If someone forces a switch handle past its end, a fixed stop must catch the crank arm before the softer buffers are crushed. There is one stop for each end of the stroke. Distances count from the outer face of the steel plate that carries it.

- Plate: 6.35 mm thick, mild steel; its hole can be any size, and its angle round the crank is set to suit.
- Stop axis: parallel to the crank's axis, 44 mm from it.
- Crank arm: sweeps between 19.2 and 28.7 mm off the plate. Its push acts on a line 31 mm from the crank's axis.
- A link passes from 29.6 mm outward and must stay clear.
- Hand torque on the crank: 80 N m.
- 6,000 a year, inside a cabinet with some condensation.

A plain round pin, welded in the plate, does this job. What matters is its diameter. The arm pushes with 80 / 0.031 = 2.6 kN, centred 24 mm off the plate, so the pin bends with 62 N m where it leaves the plate. At 15.875 mm diameter that is 158 MPa. A 12 mm pin would see 366 MPa, above the 355 MPa yield of S355.

The length is 35 mm: through the plate, and out to the far face of the crank arm. The arm thus bears over nearly its whole thickness, and about 1 mm is left to the link.

Bright S355 rod already has the right surface and size, so it is only cut off and chamfered 0.4 mm at both ends, which helps it into its hole. It is plated together with the frame it is welded to.

The model, in CadQuery:

```python
"""Stop peg. Meets the crank arm four degrees beyond its stroke, so that a forced handle cannot crush the buffers.
z = 0 is the plate's inner face, 6.35 mm behind the outer face from which the brief counts; +z points to the crank arm."""

import cadquery as cq

T_HEAVY = 9.53
OUTER_PLATE_X = 928
CRANK_X = 953.5
STOP_PEG_D = 15.875

d = STOP_PEG_D
long = CRANK_X + T_HEAVY - OUTER_PLATE_X

result = cq.Workplane("XY").circle(d / 2).extrude(long).faces("<Z or >Z").edges().chamfer(0.4)
```
